This part carries the head of a waiter robot on the steel column inside its body, and comes off together with the head.

Datum: the column's top end.
- Column: square tube, 36 mm inside, open at the top, with a 2 mm wall.
- Two M5 screws come in from behind through the column's back wall, 38 and 68 mm below the datum. The far side can't be reached with a spanner.
- Cable openings in the column's sides begin 109 mm below the datum and must stay free.
- The head's frame, a steel plate, is welded on 183 mm above the datum.
- A 4 mm cable runs from the column up into the head.
- Load: a push of 50 N at the middle of the head, 216 mm above the datum.
- 100 a year.

A cable has to go up through it and it has to slide into a square tube, so the post is a smaller square tube: 30 x 30 x 2 in mild steel, which also welds to the head's plate. It is sawn to 265 mm, drilled, and powder coated after welding.

It reaches 82 mm into the column and ends 27 mm above the cable openings. Being 6 mm smaller than the column's inside, it drops in easily, and the screws draw it against the back wall.

No spanner gets inside, so the two holes are 7 mm, for M5 rivet nuts. They go through the back wall only, and the nuts leave room for the cable.

The push bends the post with 50 N x 254 mm = 12.7 N m at the upper screw, about 8 N/mm² beside its hole. Over the 30 mm between the screws that becomes some 470 N on the upper one, which is little for M5.

CAD program (build123d, mm):

```python
"""Head post, upright, with its back toward +Y. Its origin is the middle of its lower end, 82 mm below the column's top end.
HEAD_Z, POST_SCREWS and HEAD_POST_Z are heights above the floor, where the column's top end is at 1160; YOKE_Z counts from HEAD_Z."""

import math
from build123d import *

HEAD_Z = 1376
TUBE_WALL = 2
POST_SCREWS = (1092, 1122)
RIVET_NUT_D = 7
HEAD_POST_W, HEAD_POST_Z = 30, 1078
YOKE_Z = -33
DOWN = (Align.CENTER, Align.CENTER, Align.MAX)


def sin(degrees):
    return math.sin(math.radians(degrees))


def cos(degrees):
    return math.cos(math.radians(degrees))


def polar(radius, degrees):
    return radius * cos(degrees), radius * sin(degrees)


def frame(origin, z_dir, x_dir=None):
    return Plane(origin, x_dir=x_dir, z_dir=z_dir).location


def blind(d, depth):
    Cylinder(d / 2, depth, align=DOWN, mode=Mode.SUBTRACT)


def square_tube(width, length):
    with BuildPart() as tube:
        with BuildSketch():
            RectangleRounded(width, width, 2 * TUBE_WALL)
            RectangleRounded(width - 2 * TUBE_WALL, width - 2 * TUBE_WALL, TUBE_WALL, mode=Mode.SUBTRACT)
        extrude(amount=length)
    return tube.part


def radial(radius, angle, z):
    """A place on an upright round wall, its z axis outward and its y axis up."""
    return frame((*polar(radius, angle), z), (*polar(1, angle), 0), (*polar(1, angle + 90), 0))


with BuildPart() as post:
    add(square_tube(HEAD_POST_W, HEAD_Z + YOKE_Z - HEAD_POST_Z))
    with Locations(*[radial(HEAD_POST_W / 2, 90, z - HEAD_POST_Z) for z in POST_SCREWS]):
        blind(RIVET_NUT_D, 2 * TUBE_WALL)

result = post.part
```
